- One side of a drone's round body: covers a battery, comes off at every battery change, and lets the motor's cooling air out.
- Datum: mast axis and body mid-plane; y is the distance from the plane where the two sides meet.
- Two upright posts stand on that plane, facing outwards with a barrel form: radius 248.5 mm at mid-height, 78.5 mm in upright section. Each has a central rib 4.6 mm wide, and a receptacle for a 6 mm quarter-turn stud at y = 37, mid-height.
- Foam on the covers above and below: face at radius 192.6, heights 70 to 77 each way.
- Air duct near one post: opening y = 56 to 132, heights ±33. At least 2,500 mm² must stay open.
- No loose fasteners; showers.
- 25 a year.

The posts and the foam give the inner form; what remains is to make it light, easy to pull off and open at the duct.

I form it from ABS, 1.5 mm thick. The shell stops 2.5 mm short of the meeting plane, so it covers less than half a turn. It therefore has no undercut and draws straight off its mould. It leaves the body in the same direction, once its ends are sprung outwards to lift the studs out of the posts. Its end edges stand 0.2 mm from the posts' ribs.

The upper and lower lips end at height 75.5 mm and bite about 1 mm into the foam, which closes the slot against run-off.

Two 8 mm holes hold the studs in rubber retainers, so they stay with the shell when it comes off.

The outlet is thirty 11 mm holes, six by five at 13 mm pitch: 30 × 95 = 2,850 mm². They fill the duct's opening and leave webs of at least 1.8 mm, where one large window would weaken the skin.

With both stud holes at mid-height, the shell would also fit upside down, or in exchange with the shell of the other side. The duct would then be shut, with none of its 2,500 mm² open, and the motor would lose its cooling air. The stud hole farther from the duct therefore lies 8 mm above mid-height. The shell fits in one way only, and the other side's shell doesn't fit here: at least one 6 mm stud stands 8 mm off its receptacle. Shifting the shell up or down to meet it doesn't help, as the shell would run 8 × 60 / 78.5 = 6 mm into the end of a post, 60 mm from mid-height.

I ask the posts' designer to raise the receptacle for this stud by 8 mm as well. Its 12 mm flange then ends 14 mm above mid-height, where the post is wide up to 18 mm. Only this one receptacle moves, so the posts become two kinds; if both were changed alike, this shell would fit the other side again.

CAD program (build123d, mm):

```python
"""Vented belly shell."""

import math
from build123d import *

OUTLET_D, OUTLET_PITCH, OUTLET_COUNT, OUTLET_Y = 11, 13, (6, 5), 94
BODY_D, BELLY_R, BELLY_HALF, SKIN, SEAM_GAP = 500, 80, 75.5, 1.5, 5
SEAM_STUD_Y = 37
STUD_RISE = 8  # of the stud farther from the duct, so that the shell fits in one way only
STUD_HOLE = 8


def polar(r, angle):
    return r * math.cos(math.radians(angle)), r * math.sin(math.radians(angle))


SEAMS = [Rot(0, 0, a) for a in (0, 180)]


def on_belly(y, z):
    """A place on the belly's skin, with its z along the skin's normal."""
    up, turn = math.degrees(math.asin(z / BELLY_R)), math.degrees(math.asin(2 * y / BODY_D))
    return Rot(0, 0, turn) * Pos(BODY_D / 2 - BELLY_R, 0) * Rot(0, 90 - up, 0) * Pos(0, 0, BELLY_R)


SEAM_STUDS = [on_belly(s * SEAM_STUD_Y, rise) for s, rise in ((1, 0), (-1, STUD_RISE))]
OUTLET_STEPS = [[(k - (count - 1) / 2) * OUTLET_PITCH for k in range(count)] for count in OUTLET_COUNT]
OUTLETS = [on_belly(OUTLET_Y + y, z) * Rot(0, 0, 90) for y in OUTLET_STEPS[0] for z in OUTLET_STEPS[1]]


def belly_band(outer, inner, half):
    with BuildSketch(Plane.XZ) as band:
        with BuildLine():
            arcs = [Spline(*[Vector(BODY_D / 2 - BELLY_R, 0) + polar(r, math.degrees(math.asin(half / r)) * k / 6) for k in range(-6, 7)]) for r in (outer, inner)]
            for end in (0, 1):
                Line(arcs[0] @ end, arcs[1] @ end)
        make_face()
    return band.sketch


BELLY_HOLES = [seam * stud for seam, stud in zip(SEAMS, SEAM_STUDS)]
outlets = True

with BuildPart() as shell:
    revolve(belly_band(BELLY_R, BELLY_R - SKIN, BELLY_HALF), Axis.Z, 180)
    split(bisect_by=Plane((0, SEAM_GAP / 2, 0), z_dir=(0, 1, 0)))
    with Locations(*BELLY_HOLES):
        Cylinder(STUD_HOLE / 2, 4 * SKIN, mode=Mode.SUBTRACT)
    if outlets:
        with Locations(*OUTLETS):
            Cylinder(OUTLET_D / 2, 4 * SKIN, mode=Mode.SUBTRACT)

result = shell.part
```
